Valves and a controller stand on top of a tiltrotator's gear housing, under the excavator's hitch. They need a cover against logs, stones and mud. This is the half on the near side (y below 0); another half covers the far side.

Datum: where tilt axis x and rotation axis z cross; z up.

- The housing's cover below is round, 296 mm across, with eight flats 147 mm from the axis, between z −48 and −32. The flats can be tapped.
- Valves reach up to z 60, and coil ends to y −92 at z 52.
- The hitch's deck has its underside at z 128, and swings 40° each way about x. With it swing the hitch's side plates, with inner faces at y ±145, down to z 65 at x −68 and lower behind; two oil hoses under the deck, down to z 107.5 at y ±16 to ±20; and a valve, down to z 46 from x 147 forward.
- The worm's housing, at the front of the near side, stands up to z −26 from y −118 outward. A tilt cylinder's rod, 32 mm thick, stands outside the guard at x −150.
- Hoses and cables come in from the rear.
- A fitter must get it off without undoing a hose or removing the hitch.

The hitch swings close above, so the shape has to fall away from a flat top. Half an eight-sided star, laser-cut from 3 mm mild steel, does this with straight bends only. Each side is bent down 45° at 85 mm from the axis, and again to upright at 147 mm, where it lies on the cover's flats.

The top's underside is at z 61, 1 mm over the tallest valve. At full tilt the deck still passes about 23 mm away. Other parts come closer: a side plate of the hitch passes about 4 mm from the skirt, an oil hose 5 mm from the upper bend, and the valve under the deck 7 mm from the front slope. Gaps between neighbouring sides keep the bends from running into each other.

The rear side is left out, for hoses and cables. The guard ends 0.5 mm short of the middle plane, so the halves never bind. With the unit at full tilt, near side down, and two M6 screws in the skirt undone, it lifts 25 mm to clear the worm's housing. Then it draws out sideways, held 20 mm forward to pass the tilt cylinder's rod. The skirt ends at z −47.5, just above the housing, and covers the cover's rim.

The part in build123d (millimetres):

```python
"""Near valve guard."""

import math
from typing import NamedTuple
from build123d import *

DRILL_POINT = 0.18  # by diameter
G14, G38, G12 = 13.16, 16.66, 20.96
TAP_DRILL = {G14: 11.8, G38: 15.25, G12: 19}
LIP_R = 167
GUARD_T, GUARD_R, GUARD_TOP, GUARD_KNEE, GUARD_SIDE = 3, 3, 61, 85, 147
GUARD_HEM, GUARD_SCREW_Z, GUARD_SCREW_ANGLES, GUARD_OPEN, GUARD_GAP = -47.5, -39, (90, 135, -135, -90), 45, 1


class Bore(NamedTuple):
    """A hole from its mouth along way. kind: blind, through, flat (counterbore) or fit (reamed); pitch: it is tapped; sink: it is countersunk so wide."""
    at: tuple
    way: tuple
    d: float
    depth: float
    kind: str = "blind"
    pitch: float = 0
    sink: float = 0

    @property
    def drill_d(self):
        return TAP_DRILL.get(self.d, round(self.d - self.pitch + 0.001, 1)) if self.pitch else self.d

    @property
    def drill_depth(self):
        return self.depth + (2 * self.pitch if self.kind == "blind" else 0)


def drill(holes, points=False):
    """points: blind and reamed holes end in the cone of a 140 degree drill."""
    cuts = [Solid.make_cylinder(d / 2, depth, Plane(h.at, z_dir=h.way)) for h in holes for d, depth in {(h.d, h.depth), (h.drill_d, h.drill_depth)}]
    tips = [Solid.make_cone(h.drill_d / 2, 0, DRILL_POINT * h.drill_d, Plane(h.at, z_dir=h.way).offset(h.drill_depth)) for h in holes if points and h.kind in ("blind", "fit")]
    sinks = [Solid.make_cone(h.sink / 2, 0, h.sink / 2, Plane(h.at, z_dir=h.way)) for h in holes if h.sink]
    add(cuts + tips + sinks, mode=Mode.SUBTRACT)


def polar(r, angle):
    return r * math.cos(math.radians(angle)), r * math.sin(math.radians(angle))


def block(x0, x1, y0, y1, z0, z1, mode=Mode.ADD):
    with Locations(((x0 + x1) / 2, (y0 + y1) / 2, (z0 + z1) / 2)):
        Box(abs(x1 - x0), abs(y1 - y0), abs(z1 - z0), mode=mode)


def outline(*corners):
    """A sketch through corners (x, y) or (x, y, radius), anticlockwise."""
    with BuildSketch() as flat:
        Polygon(*[c[:2] for c in corners], align=None)
        for x, y, *radius in corners:
            if radius:
                fillet(flat.vertices().sort_by_distance((x, y, 0))[0], radius[0])
    return flat.sketch


GUARD_SLOPE = (GUARD_SIDE - GUARD_KNEE - GUARD_R) * math.sqrt(2)
GUARD_NECK, GUARD_SKIRT = GUARD_KNEE * math.tan(math.pi / 8) - 1.5, GUARD_SIDE * math.tan(math.pi / 8) - 1
GUARD_SKIRT_L = GUARD_TOP - (GUARD_SIDE - GUARD_KNEE) - GUARD_HEM
GUARD_PETALS = {  # length of the slope, half its width at the end, length of the skirt; the short one is on the far half, where the motor's hoses leave; the other hoses leave at the open rear
    angle: (GUARD_SLOPE / 2, (GUARD_NECK + GUARD_SKIRT) / 2, 0) if angle == GUARD_OPEN else (GUARD_SLOPE, GUARD_SKIRT, GUARD_SKIRT_L) for angle in range(-135, 180, 45)}


def guard_top():
    return [(c * GUARD_KNEE - s * w, s * GUARD_KNEE + c * w) for c, s in (polar(1, 45 * k) for k in range(8)) for w in (-GUARD_NECK, GUARD_NECK)]


def guard_petal(angle, length, half, skirt):
    """One side of the octagon: a bend, the slope, a bend and the skirt."""
    def bend(plane, reach):
        extrude(plane * Rot(90, 0, 0) * belt_of_bend, reach, both=True)
        return plane.location * Pos(0, 0, -GUARD_R) * Rot(0, 45, 0) * Pos(0, 0, GUARD_R)

    with BuildSketch() as arc:
        with Locations((0, -GUARD_R)):
            Circle(GUARD_R + GUARD_T)
            Circle(GUARD_R, mode=Mode.SUBTRACT)
        Polygon((0, -GUARD_R), (20, 20 - GUARD_R), (0, 20), align=None, mode=Mode.INTERSECT)
    belt_of_bend = arc.sketch
    with BuildPart() as piece:
        slope = bend(Plane(Rot(0, 0, angle) * Pos(GUARD_KNEE, 0, GUARD_TOP)), GUARD_NECK)
        extrude(slope * outline((0, -GUARD_NECK), (length, -half), (length, half), (0, GUARD_NECK)), GUARD_T)
        if skirt:
            extrude(bend(Plane(slope * Pos(length, 0, 0)), half) * outline((0, -half), (skirt, -half), (skirt, half), (0, half)), GUARD_T)
    return piece.part


side = -1

with BuildPart() as piece:
    extrude(Plane.XY.offset(GUARD_TOP) * outline(*guard_top()), GUARD_T)
    add([guard_petal(angle, *sizes) for angle, sizes in GUARD_PETALS.items() if angle * side >= 0])
    block(-LIP_R, LIP_R, side * GUARD_GAP / 2, side * LIP_R, GUARD_HEM - 1, GUARD_TOP + 2 * GUARD_T, Mode.INTERSECT)
    drill([Bore((*polar(GUARD_SIDE, a), GUARD_SCREW_Z), (*polar(1, a), 0), 7, GUARD_T, "through") for a in GUARD_SCREW_ANGLES if a * side > 0])

result = piece.part
```
